- Gives the hand a hold on the lever that slackens a saw's blade, used once or twice a day.
- The lever is a round steel bar, 10 mm thick, with a 1 mm chamfer at its end. Its last 140 mm is free.
- The hand pushes across the bar with up to 120 N, through a swing of 50 degrees.
- The grip must not creep off or turn loosely, and goes on without any other piece.
- Dusty room, dry hands, some wax and dry lubricant.
- One per saw, 3,000 a year.

A soft grip can hold by its own stretch. I mould it in TPE with a socket of 9.6 mm, which is 0.4 mm under the bar, and push it on over the chamfer.

The socket is 68 mm deep, so the bar backs most of the hand's width and the push doesn't bend the rubber. At its floor the hole narrows to 6 mm, and this shoulder tells the assembler that the grip is home. The chamfer leaves the bar's end face just 8 mm wide, so a ring 1 mm wide stops it. With a hole of 8 mm nothing flat would land on the shoulder, and a hard push would wedge the bar on into the narrower hole. The narrower hole runs on toward the tip, which keeps the wall even and leaves 5 mm to close the end.

Outside, the grip is 92 mm long for a full palm. A 22 mm collar stops the hand from sliding along the bar, an 18 mm waist takes the forefinger, and a 24 mm belly fills the palm. The mould parts along the axis, and a slide forms the socket.

The model, in build123d:

```python
"""Lever grip."""

from build123d import *

LEVER_D = 10
GRIP_SOCKET, GRIP_LENGTH = 68, 92


def outline(*corners):
    """A face through corners (u, v) or (u, v, radius)."""
    face = Face(Wire.make_polygon([corner[:2] for corner in corners]))
    for u, v, radius in (corner for corner in corners if len(corner) == 3):
        face = face.fillet_2d(radius, [face.vertices().sort_by_distance((u, v, 0))[0]])
    return face if face.normal_at().Z > 0 else -face


def turned(axis, *corners, mode=Mode.ADD):
    """Revolves corners (radius, place along the axis) about that axis."""
    plane, about = {"x": (Plane.YX, Axis.X), "y": (Plane.XY, Axis.Y), "z": (Plane.XZ, Axis.Z)}[axis]
    revolve(plane * outline(*corners), about, mode=mode)


socket = LEVER_D / 2 - 0.2
with BuildPart() as grip:
    turned("z", (socket, 0), (11, 0, 1), (11, 6, 2), (9, 12, 6), (12, 60, 100), (10.5, GRIP_LENGTH, 6), (0, GRIP_LENGTH), (0, GRIP_LENGTH - 5), (2.7, GRIP_LENGTH - 5, 2), (3, GRIP_SOCKET), (socket, GRIP_SOCKET))  # the shoulder reaches inside the bar's chamfer and stops its end

result = grip.part
```
